A robot's helmet-shaped head has a hole in its left side. A raised cover is to close it and carry a lit ear.

Datum: where the nod axis crosses the head's middle plane; x ahead, z up, y out.

- Helmet: its side lies at y = 125 beside the hole, and falls to about 113 above, 105 below and 101 behind. Hole: x -53 to 49, z -18 to 111.
- Three M3 posts end at y = 97.3, at (-31, 78), (5, 80), (13, 33).
- Ear: foot 108 x 129 mm, x -61 to 47, z -17 to 112, seated at y = 124, its edge sunk 3 mm.
- Ear pegs: grommets for 6 mm holes in a 1.5 mm panel, at (-14, 91), (19, 56), (-17, 33).
- Lamp board on the seat: 2.9 mm tapping screws at (-32, 54), (8, 54). Cable at (-12, 71).
- No visible screws; children may push with 50 N.
- 1,500 a year.

The cover follows a curved helmet outside and offers a flat seat inside, with posts and holes all along y. One ABS moulding that opens sideways gives all of that.

Its skin is 2.2 mm thick, and thins to about 1.7 mm near the rim where the helmet slopes most. It starts 0.5 mm off the helmet, about 146 x 183 mm in outline, and swells to y = 127. There it steps down 3 mm to the ear's seat, which sinks into the helmet's hole. The rim ends in a land 1 mm high, so it has no sharp edge for small fingers.

Three wells run from the seat down to the posts, each with a 7 mm bore and a 2.5 mm floor that the M3 screw clamps. A push between the posts goes straight into them. One outside their triangle, even on the ear's middle, tips the cover toward the helmet, where its rim lands after 0.5 mm. Were there no helmet, 50 N on the lower rear rim, 72 mm outside the triangle, would pull the upper front screw, 27 mm inside that edge, with 50 x 72 / 27 = 133 N, which is little for an M3. The ear hides the screws.

Round each peg hole the seat is thinned from 2.2 to 1.5 mm for its grommet. Two bosses behind the seat hold the lamp board's screws, and a 10 mm hole lets its cable through.

CAD program (CadQuery, mm):

```python
"""Left cheek. The brief's datum lies at x = -35, z = 870 here."""

import math
import cadquery as cq

SIDES = (1, -1)  # ahead, behind
Y = cq.Vector(0, 1, 0)
MEDIUM = 2.28
CLEAR = {2: 2.2, 2.5: 2.9, 3: 3.4, 4: 4.5, 5: 5.5, 6: 6.6, 8: 9}  # clearance holes by thread
DRAFT = math.tan(math.radians(1.1))  # on bosses and wells
BOSS_D, PILOT = 6.5, 2.3  # for 2.9 tapping screws
WELL_BORE, WELL_WALL, WELL_FLOOR = {3: 7, 4: 8.8}, 1.7, 2.5  # sunk screw seats, by thread
NECK_X = -35
FACE_X, FACE_Z, FACE_TILT, FACE_FULL = 40, 926, 17.5, 3.3
FACE_HALF_H = 110
FACE_HALF_W = 111
HEAD_FRONT_ROWS = [(NECK_X - 5, 926.5, 0, 124, 125, 3.2), (-3, 926.5, 8, 124, 124, 3.2), (23, 925, 15, 123, 122.5, 3.25), (34, 924.5, 17, 120, 120.5, 3.3), (38.5, 925.5, FACE_TILT, 117, 118, 3.3),
                   (FACE_X, FACE_Z, FACE_TILT, FACE_HALF_H + 4, FACE_HALF_W + 4, FACE_FULL)]  # x and z of the middle, tilt, half height, half width, fullness
HEAD_REAR_ROWS = [(NECK_X + 5, 926.5, 0, 124.3, 125.2, 3.2), (-58, 927.5, 0, 119.5, 122, 3.1), (-87, 932, 0, 105, 114, 2.9), (-115, 937, 0, 85, 101, 2.8), (-133, 942, 0, 70, 89, 2.8), (-139, 932, 0, 54, 83, 2.7),
                  (-154, 940, 0, 39, 66, 2.7), (-164, 946, 0, 22, 41, 2.4), (-168, 948, 0, 6, 10, 2)]
CHEEK = [(-112, 962), (-106, 997), (-68, 1010), (-30, 1008), (-8, 992), (6, 950), (23, 890), (34, 842), (12, 827), (-32, 830), (-72, 852), (-100, 900)]  # x, z
EAR = [(-96, 950), (-90, 974), (-63, 982), (-38, 978), (-20, 966), (-7, 938), (8, 895), (12, 865), (-5, 853), (-33, 857), (-62, 878), (-85, 915)]
EAR_Y = 127
EAR_SEAT = 3
CHEEK_WALL = 2.2
CHEEK_GAP, CHEEK_LAND = 0.5, (0.4, 1)  # to the helmet; the land that blunts the cheek's rim, wide and high
EAR_SCREWS = [(-66, 948), (-30, 950), (-22, 903)]
EAR_PEGS = [(-49, 961), (-16, 926), (-52, 903)]
PEG_GROMMET = (6, 4, 1.5, 1.5)
EAR_LIGHT, EAR_CABLE = (-47, 924), (-47, 941)
LIGHT_HOLES = 40
FRAME_HALF = 45
EAR_POST = 50
EAR_POST_Y = FRAME_HALF + MEDIUM + EAR_POST


def smooth(rows, count):
    """So many rows at even steps, on curves that pass through the given ones and never overshoot them."""
    steps = [math.dist(a[:5], b[:5]) for a, b in zip(rows, rows[1:])]
    rates = [[(v - u) / h for u, v in zip(a, b)] for a, b, h in zip(rows, rows[1:], steps)]
    slopes = [rates[0], *([2 * p * q / (p + q) if p * q > 0 else 0 for p, q in zip(a, b)] for a, b in zip(rates, rates[1:])), rates[-1]]
    starts, out = [sum(steps[:k]) for k in range(len(steps) + 1)], []
    for i in range(count):
        s = i * starts[-1] / (count - 1)
        k = max(j for j in range(len(steps)) if starts[j] <= s)
        t, h = (s - starts[k]) / steps[k], steps[k]
        out.append([(1 + 2 * t) * (1 - t) ** 2 * a + t * (1 - t) ** 2 * h * p + t * t * (3 - 2 * t) * b + t * t * (t - 1) * h * q for a, b, p, q in zip(rows[k], rows[k + 1], slopes[k], slopes[k + 1])])
    return out


def closed_spline(points):
    return cq.Edge.makeSpline(points, periodic=True, parameters=list(range(len(points) + 1)))


def loop(points):
    return cq.Wire.assembleEdges([closed_spline(points)])


def facing(points):
    return sum((a.cross(b) for a, b in zip(points, points[1:] + points[:1])), cq.Vector()).normalized()


def is_flat(points, normal):
    return all(abs((p - points[0]).dot(normal)) < 1e-6 for p in points)


def skin(*runs):
    """A solid whose surface is lofted through runs of rings. Each run is one face, and starts where the last one ended. It ends in two flat lids."""
    faces, rings = [], runs[0]
    for run in runs[1:]:
        rings = [rings[-1], *run]
        wires = [loop(r) for r in rings]
        if len(rings) == 2 and is_flat(rings[0] + rings[1], facing(rings[0])):
            inner, outer = sorted(wires, key=lambda wire: wire.Length())
            faces.append(cq.Face.makeFromWires(outer, [inner]))
        else:
            faces.append(cq.Solid.makeLoft(wires, len(rings) == 2).Faces()[0])  # the side, without the loft's own lids
    faces += [cq.Face.makeFromWires(loop(runs[0][0])), cq.Face.makeFromWires(loop(runs[-1][-1]))]
    return cq.Solid.makeSolid(cq.Shell.makeShell(faces)).fix()


def contour(points, inward=0.0):
    """An outline seen from the side, as close x, z pairs, drawn in by so much."""
    curve = closed_spline([cq.Vector(x, 0, z) for x, z in points])
    fine = [curve.positionAt(k / 3, mode="parameter") for k in range(3 * len(points))]
    normal = facing(fine)
    moved = [p + normal.cross(b - a).normalized() * inward for a, p, b in zip(fine[-1:] + fine, fine, fine[1:] + fine[:1])]
    return [(p.x, p.z) for p in moved]


def at_y(outline, y):
    return [cq.Vector(x, y, z) for x, z in outline]


def cone(at, way, length, d, draft=DRAFT):
    """A round that starts at a seat and widens along way."""
    return cq.Solid.makeCone(d / 2, d / 2 + draft * length, length, cq.Vector(at), way)


def rod(at, way, length, d):
    return cq.Solid.makeCylinder(d / 2, length, cq.Vector(at), way)


def add_wells(body, seats, way, thread=4):
    """Sunk screw seats, each given as its point and length; they open along way."""
    bore = WELL_BORE[thread]
    for at, length in seats:
        body = body.union(cq.Workplane(obj=cone(at, way, length, bore + 2 * WELL_WALL)))
    for at, length in seats:
        body = body.cut(cq.Workplane(obj=cone(cq.Vector(at) + way * WELL_FLOOR, way, length + 5, bore)))
        body = body.cut(cq.Workplane(obj=rod(cq.Vector(at) - way, way, WELL_FLOOR + 2, CLEAR[thread] + 0.3)))
    return body


def add_bosses(body, seats, way):
    """Bosses for tapping screws, each given as its seat, its length and the depth of its hole; their roots lie along way."""
    for at, length, _ in seats:
        body = body.union(cq.Workplane(obj=cone(at, way, length, BOSS_D)))
    for at, _, depth in seats:
        body = body.cut(cq.Workplane(obj=cone(cq.Vector(at) + way * depth, way * -1, depth + 0.5, PILOT - 0.1, 0.009)))
    return body


HEAD_ROWS = [row for row in smooth(HEAD_REAR_ROWS, 200)[::-1] if row[0] < NECK_X] + [row for row in smooth(HEAD_FRONT_ROWS, 200) if row[0] > NECK_X]


def head_flank(x, z):
    """How far the helmet reaches to the left at that place."""
    ahead = lambda row: (x - row[0]) * math.cos(math.radians(row[2])) + (z - row[1]) * math.sin(math.radians(row[2]))
    a, b = next((a, b) for a, b in zip(HEAD_ROWS, HEAD_ROWS[1:]) if ahead(b) <= 0)
    _, middle_z, tilt, high, wide, full = (u + (v - u) * ahead(a) / (ahead(a) - ahead(b)) for u, v in zip(a, b))
    return wide * (1 - abs((z - middle_z) / math.cos(math.radians(tilt)) / high) ** full) ** (1 / full)


GROMMET_Y = EAR_Y - EAR_SEAT - CHEEK_WALL + PEG_GROMMET[2]


def make_left_cheek():
    """The raised side of the helmet, with the sunk seat of the ear."""
    wall, seat = CHEEK_WALL, EAR_Y - EAR_SEAT
    on_head = lambda outline, above: [cq.Vector(x, head_flank(x, z) + above, z) for x, z in outline]

    def rise(outer, inner, above, top, share=1):
        lift = [(top - p.y) * share for p in on_head(inner, above)]
        return [[p + Y * (h * t * t) for p, h in zip(on_head([(a + (c - a) * t, b + (d - b) * t) for (a, b), (c, d) in zip(outer, inner)], above), lift)] for t in (0, 0.25, 0.5, 0.75, 1)]

    outside, inside = rise(contour(CHEEK, 1), contour(EAR, -3), wall + 0.6, EAR_Y), rise(contour(CHEEK, 2.6), contour(EAR, -2.4), CHEEK_GAP, EAR_Y - wall, 0.87)
    lip, foot = on_head(contour(CHEEK), CHEEK_GAP + CHEEK_LAND[1]), on_head(contour(CHEEK, CHEEK_LAND[0]), CHEEK_GAP)
    cheek = cq.Workplane(obj=skin([at_y(contour(EAR, 0.2), seat)], [at_y(contour(EAR), EAR_Y)], [outside[-1]], outside[-2::-1], [lip], [foot], [inside[0]], inside[1:], [at_y(contour(EAR, -2), seat - wall)]))
    cheek = add_wells(cheek, [((x, EAR_POST_Y, z), seat - 1 - EAR_POST_Y) for x, z in EAR_SCREWS], Y, thread=3)
    cheek = add_bosses(cheek, [((EAR_LIGHT[0] + LIGHT_HOLES / 2 * side, seat - 9, EAR_LIGHT[1]), 8, 10) for side in SIDES], Y)  # for the light board
    for (x, z), d in [*((peg, PEG_GROMMET[0]) for peg in EAR_PEGS), (EAR_CABLE, 10)]:
        cheek = cheek.cut(cq.Workplane(obj=rod((x, seat - 5, z), Y, 8, d)))
    for x, z in EAR_PEGS:
        cheek = cheek.cut(cq.Workplane(obj=cone((x, GROMMET_Y, z), Y, 2, 10)))  # thinned for the grommets
    return cheek


result = make_left_cheek()
```
